- The drink vessel of an insulated jug narrows from its wide body to a tubular neck. This piece makes that change.
- Datum: the jug's axis, with z = 0 at the joint with the vessel's lower part.
- Below: a cup 173 mm across outside, with a flat flange 179 mm across at z = 0, to be welded from outside.
- Above: a stainless tube, 76.2 mm outside, whose lower end is at z = 56. It is welded in before the cup below is fitted, so the inside is still open.
- Insulation rests on the top at z = 53; its ring has a bore of 82 mm. Another ring, which fits the tube closely, begins at z = 63.
- The drink, at 0 to 95 °C, must run out when the jug is tipped, and a bottle brush must reach the corners. US food-contact rules.
- 100,000 a year.

The neck tube needs a socket that locates it and gives the weld some metal. I raise a collar from the top, up to z = 60, with a bore of 76.3 mm. The tube laps 4 mm into it with 0.1 mm of play, and its end is fused from inside the open cup.

The material is 0.61 mm 304 stainless steel, for the drink and for welding to its neighbours. The wall is a single shallow draw: a blank of about 255 mm makes the 173 mm cup, a ratio of 1.5, where 304 allows about 1.9. The collar is flanged up from a pierced hole of about 65 mm, whose edge stretches by some 17 %. So it takes four stages, draw, pierce, flange and trim, with no anneal.

The outer corner has a 15 mm radius, so drink runs round it when the jug is tipped and a brush can follow it. A 3 mm fillet leads into the collar. At the bottom a flat flange, 3 mm wide, matches the lower cup's and is clamped and fused to it from outside.

The model, in FreeCAD:

```python
"""Liner top."""

import FreeCAD as App
import Part
from FreeCAD import Vector

sheet = 0.61  # stock thickness of every drawn piece
draw_radius = 1.5  # usual small corner of a drawn piece
liner_r = 86.5
liner_corner = 15
weld_flange = 3
liner_top_h = 53
collar_h, collar_fillet, collar_play = 7, 3, 0.05
throat_r = 38.1
collar_r = throat_r + collar_play + sheet

# centres of the three bends, each shared by the outer and inner face
collar_bend = Vector(collar_r + collar_fillet, 0, liner_top_h + collar_fillet)
corner_bend = Vector(liner_r - liner_corner, 0, liner_top_h - liner_corner)
flange_bend = Vector(liner_r + draw_radius, 0, sheet + draw_radius)


def line(start, end):
    return Part.LineSegment(start, end).toShape()


def bend(start, end, centre):
    """Quarter circle from start to end."""
    outward = (start + end) * 0.5 - centre
    outward.normalize()
    middle = centre + outward * (start - centre).Length
    return Part.Arc(start, middle, end).toShape()


# outer face, from the collar down to the weld flange
o1 = Vector(collar_r, 0, liner_top_h + collar_h)
o2 = Vector(collar_r, 0, liner_top_h + collar_fillet)
o3 = Vector(collar_r + collar_fillet, 0, liner_top_h)
o4 = Vector(liner_r - liner_corner, 0, liner_top_h)
o5 = Vector(liner_r, 0, liner_top_h - liner_corner)
o6 = Vector(liner_r, 0, sheet + draw_radius)
o7 = Vector(liner_r + draw_radius, 0, sheet)
o8 = Vector(liner_r + weld_flange, 0, sheet)

# inner face, one sheet thickness away, back up to the collar
i8 = Vector(liner_r + weld_flange, 0, 0)
i7 = Vector(liner_r + draw_radius, 0, 0)
i6 = Vector(liner_r - sheet, 0, sheet + draw_radius)
i5 = Vector(liner_r - sheet, 0, liner_top_h - liner_corner)
i4 = Vector(liner_r - liner_corner, 0, liner_top_h - sheet)
i3 = Vector(collar_r + collar_fillet, 0, liner_top_h - sheet)
i2 = Vector(collar_r - sheet, 0, liner_top_h + collar_fillet)
i1 = Vector(collar_r - sheet, 0, liner_top_h + collar_h)

profile = Part.Wire([
    line(o1, o2),
    bend(o2, o3, collar_bend),
    line(o3, o4),
    bend(o4, o5, corner_bend),
    line(o5, o6),
    bend(o6, o7, flange_bend),
    line(o7, o8),
    line(o8, i8),
    line(i8, i7),
    bend(i7, i6, flange_bend),
    line(i6, i5),
    bend(i5, i4, corner_bend),
    line(i4, i3),
    bend(i3, i2, collar_bend),
    line(i2, i1),
    line(i1, o1),
])

result = Part.Face(profile).revolve(Vector(0, 0, 0), Vector(0, 0, 1), 360)
Part.show(result)
```
